Behind the vertical unit of a glue dispenser sits a servo motor that needs covering. The cover also has to carry the moving end of a cable chain, which pulls with about 20 N.

Heights are from the unit's middle, depths back from its rail seats. The body is 100 mm wide, with M3 threads in both sides at heights 60 and 142, depth 17. The motor reaches back to 97 mm, or to 98 mm with its belt tensioner at the end of its throw, and down to height 30. It runs on 230 V; the body is earthed. A plate 100 mm wide closes the top, its upper face at 171. The beam's top is at 23. A chain passes behind, its near side at 102 mm.

The chain's bracket takes two M4 screws, 80 mm apart, at height 126 on the back. Cables of motor and brake enter from the right through a grommet for a 30 mm hole. Volume: 200 a year.

Between the motor at 97 mm and the chain at 102 mm there is room for thin sheet only. I use 1.5 mm DC01, laser-cut, bent into a U and powder-coated. An inner face at 98 mm would clear the motor at 97 mm, but with the belt tensioner at the end of its throw the motor stands at 98 mm and would touch the sheet. So the back lies at 98.5 mm inside and 100 mm outside. That leaves 0.5 mm to the motor at its furthest and 2 mm to the chain. The bracket sits 0.5 mm further back for it, which the chain's links take up.

The U goes over the body and is held by two M3 screws in each side. At 100 mm inside it would be no wider than the body and the top plate, and some 0.08 mm of powder on each inner face would make it about 0.16 mm too tight. So it is 100.5 mm wide inside, which leaves about 0.34 mm of play; the screws draw the sides in. It runs from height 29, just below the motor and 6 mm above the beam, to 171, level with the top plate. The bottom stays open.

Powder all over would insulate the hood from the earthed body, and a chafed motor cable could then make it live. So the lower screw on the left bonds it: a seat 8 mm across round its hole, on the outside, is masked from the powder, and a toothed washer goes under its head. I ask the body's designer to keep that M3 thread, at height 60, bare as well.

The sheet is too thin for M4 threads. Two 5.4 mm holes in the back take clinch nuts for the chain's bracket. The 30 mm cable hole is in the right side, at height 79 and depth 71.

CAD program (FreeCAD, mm):

```python
"""Z motor hood.

Drawn lying on its back: x is the height from the unit's middle, z points forward from the rail seats, so that depths are negative, and the right side is at -y.
FRONT and DOWN name these axes, not the machine's.
"""

import FreeCAD as App
import Part
from FreeCAD import Vector

FRONT = Vector(0, -1, 0)
DOWN = Vector(0, 0, -1)
SIDES = (-1, 1)
CLEAR = {3: 3.4, 4: 4.5, 5: 5.5, 6: 6.6, 8: 9}
SHEET = 1.5
CLINCH_HOLE = {3: 4.2, 4: 5.4}
Z_SEAT_Y = 191
Z_MIDDLE = 472
Z_W = 100
Z_END_T = 8
Z_BODY = (347 - Z_MIDDLE, 635 - Z_MIDDLE)
Z_HOOD_BACK, Z_HOOD_LOW = -98.5, 501 - Z_MIDDLE  # the back's inner face clears the motor by 0.5 with the belt tensioner at the end of its throw
HOOD_PLAY = 0.25  # on each side of the body, for the powder
Z_HOOD_SCREWS = [(z - Z_MIDDLE, -17) for z in (532, 614)]
Z_GROMMET = (30, 262, 551)  # cable entry in the hood's right side: hole, then y and z in the whole machine; depth is y - Z_SEAT_Y, height is z - Z_MIDDLE
BRACKET_SCREWS = [(s * 40, 598) for s in SIDES]


def drill(d, depth, points, way):
    """Holes from their mouths; way points out of the face."""
    return [Part.makeCylinder(d / 2, depth, Vector(*p), way * -1) for p in points]


def block(half, back, radius):
    """A block over the hood's height, open side at z = -8, with its two long back edges rounded."""
    length = Z_BODY[1] + Z_END_T - Z_HOOD_LOW
    box = Part.makeBox(length, 2 * half, -8 - back, Vector(Z_HOOD_LOW, -half, back))
    edges = [e for e in box.Edges
             if abs(e.CenterOfMass.y) > half - 0.01 and e.CenterOfMass.z < back + 0.01]
    return box.makeFillet(radius, edges)


half, back = Z_W / 2 + HOOD_PLAY + SHEET, Z_HOOD_BACK - SHEET

# sheet with square bends, inside radius SHEET
hood = block(half, back, 2 * SHEET).cut(block(half - SHEET, back + SHEET, SHEET))

holes = []
for s in SIDES:
    holes += drill(CLEAR[3], SHEET, [(x, s * half, z) for x, z in Z_HOOD_SCREWS], Vector(0, s, 0))  # lower left (+y): earth bond, outside masked 8 across
holes += drill(CLINCH_HOLE[4], SHEET, [(z - Z_MIDDLE, x, back) for x, z in BRACKET_SCREWS], DOWN)
holes += drill(Z_GROMMET[0], SHEET, [(Z_GROMMET[2] - Z_MIDDLE, -half, Z_SEAT_Y - Z_GROMMET[1])], FRONT)

result = hood.cut(holes).removeSplitter()
Part.show(result)
```
